The upper yoke of a transformer core is stepped, and its clamp needs a taller seat than the outermost packet of sheets offers. Measured up from the yoke's middle and back from the core's outer face, that face ends at 47.5 mm, the next, 8 mm back, at 57.5 mm, and the third, 17 mm back, at 67.5 mm, all with some scatter from stacking; an insulating strip 80 mm wide lies against the outer face, runs on up to 67.5 mm and carries a steel plate, 70 mm wide and ending at the same height, on which the clamp's flat begins 32 mm below the middle and pushes with 11.5 kN, centred 30 mm above it. We need 3,000 a year of a part that extends this seat to 67.5 mm without bridging the sheets electrically, in a dry room and after storage at −25 °C.

Without this part the seat would run from −32 to 47.5 mm. A push centred more than 21 mm above the yoke's middle would then fall outside the seat's middle third, and its lower edge would open. Extending the seat to 67.5 mm moves that limit to 34 mm, which covers the 30 mm asked for.

The section is a stair that fills both steps: 7 mm deep at the lower one and 16 mm at the upper, bedded with its front flush with the core's face. It starts 1.5 mm above each tread. The load goes straight back into the flat faces through an epoxy bed, nominally 1 mm thick, which takes up the scatter of the packets. A part just as deep as the steps, 8 and 17 mm, would leave that bed no room, and would stand proud of the core's face wherever a step comes out shallow.

Pultruded GRP doesn't conduct between sheet edges, and the stair is a constant profile that only needs sawing to 80 mm, the width of the strip. Even if the whole push came through it, the pressure would be 11,500 / (70 × 18.5) = 9 MPa.

CAD program (CadQuery, mm):

```python
"""Yoke shoulder. Fills the upper yoke's steps behind the insulating strip, and so carries the clamp's seat up to 67.5.

Here y is the height above the yoke's middle, and z points outward from the core's outer face.
"""

import cadquery as cq

YOKE_STEP_PLAY = 1.5
SHOULDER_BED = 1  # epoxy between the part and the packets' flat faces, which takes up their scatter
PACKETS = ((180, 50), (170, 64), (155, 77), (135, 89), (115, 98), (95, 106))  # sheet width and half stack, 323 cm2 net
CORE_Y = PACKETS[-1][1]
SEAT_PACKETS = PACKETS[:-4:-1]  # the upper clamps bear on these three, from the outermost inward
SEAT_TOP = SEAT_PACKETS[-1][0] / 2  # above the yoke's middle
TIE_INSULATION_W = 80


def shoulder_outline():
    """Its corners: the height above the yoke's middle, and the place outward of the core's face."""
    risers = [width / 2 + YOKE_STEP_PLAY for width, _ in SEAT_PACKETS[:-1]] + [SEAT_TOP]
    treads = [(y, depth - CORE_Y + SHOULDER_BED) for (_, depth), low, high in zip(SEAT_PACKETS[1:], risers, risers[1:]) for y in (low, high)]
    return [(risers[0], 0), *treads, (SEAT_TOP, 0)]


shoulder = (
    cq.Workplane("YZ")
    .polyline(shoulder_outline())
    .close()
    .extrude(TIE_INSULATION_W / 2, both=True)
)

result = shoulder
```
